This is the insulating wall of a vacuum interrupter. It keeps the vacuum below 0.01 Pa for the breaker's life, and separates the two ends when the contacts are open: 12 kV in service, 42 kV for a minute, 75 kV impulse.

Heights count from the lower end. Stainless steel caps close it at 0 and 140 mm; each meets it with the edge of a rim, 84 mm outside and 1.5 mm thick. Inside hangs a stainless arc shield, put in from below and insulated from both caps. Its outside is 74 mm up to a height of 64 mm, then narrows at 45 degrees to 70 mm at 66 mm. It must be held there and kept central.

The finished interrupter is cast into a pole with a 93 mm cavity, where a soft silicone layer also needs room. Contact force is 3.3 kN; allow for all of it along the wall. Every joint must withstand brazing heat. Annual need: 4,500, three for each breaker.

Vacuum, high voltage and brazing heat together rule out plastics and resin. Alumina is gas-tight, insulates, and can be metallised for brazing. The tube is pressed isostatically, turned while still soft, and fired.

It is 88 mm outside, which leaves 2.5 mm all round for the silicone. The 76 mm bore lets the shield's 74 mm part pass with 1 mm a side. The 6 mm wall has a section of 1,546 mm², so even the full 3.3 kN is only 2.1 MPa. Over the length of 140 mm, 75 kV averages 0.54 kV/mm.

In the middle the bore narrows to 70.7 mm over a short ledge, with 45 degree flanks. The shield's step bears on the lower flank, which sets its height, and the narrow bore is there to centre it. A close fit, with 0.06 mm of play, would be too tight for brazing: from room heat to 800 °C stainless steel grows by about 19 millionths per degree and alumina by 8, which over 70 mm makes the shield 0.6 mm larger against the tube. The shield would jam and be squeezed by over 0.5 mm. So it has 0.7 mm of play when cold; the hot shield keeps 0.1 mm of that, and is central when the braze sets. In cooling, it shrinks by the same 0.6 mm more than the tube, and pulls inward on the braze all round. Whether the joint bears that is still open: brazed samples must be cut up and searched for cracks before tubes are ordered in number. If they crack, the shield must be brazed at a few short spots only, between which it can give. Both ends of the tube are alike.

Firing shrinks the piece, so end faces and ledge are ground afterwards, then metallised. The flat end ring, from 77 to 87 mm, leaves room for braze on both sides of the cap's rim. The outside is glazed.

The model, in CadQuery:

```python
"""Ceramic envelope. The arc shield is brazed to the ledge in its middle."""

import cadquery as cq

SHIELD_PLAY = 0.7  # across, when cold; at brazing heat the steel shield outgrows the alumina by 0.6
LEAD_IN = 0.5
BOTTLE_D = 88
CERAMIC_BORE = 76
CERAMIC_L = 140
ARC_SHIELD_D = 70
LEDGE = 4


def mouth(r, z, way, size=LEAD_IN):
    """The two corners (r, z) of a bore's chamfer, from its face inward; way: along z into the bore."""
    return [(r + size, z), (r, z + way * size)]


def nose(r, z, way, size=LEAD_IN):
    """The same at a shaft's end."""
    return [(r - size, z), (r, z + way * size)]


r, bore, middle, ledge = BOTTLE_D / 2, CERAMIC_BORE / 2, CERAMIC_L / 2, (ARC_SHIELD_D + SHIELD_PLAY) / 2
flank = middle - LEDGE + ARC_SHIELD_D / 2  # radius plus height, the same all along the lower flank and the shield's step
half = [(ledge, flank - ledge), (bore, flank - bore), *mouth(bore, 0, 1)[::-1], *nose(r, 0, 1)]


def ledge_edges(radius):
    """Picks the round edges of this radius at the ledge, away from the ends."""
    return lambda e: (
        e.geomType() == "CIRCLE"
        and abs(e.radius() - radius) < 1e-3
        and abs(e.Center().z - middle) < middle / 2
    )


envelope = (
    cq.Workplane("XZ")
    .polyline(half + [(x, CERAMIC_L - z) for x, z in half[::-1]])
    .close()
    .revolve(360, (0, 0), (0, 1))
    .edges().filter(ledge_edges(ledge)).fillet(2)
    .edges().filter(ledge_edges(bore)).fillet(1)
)

result = envelope
```
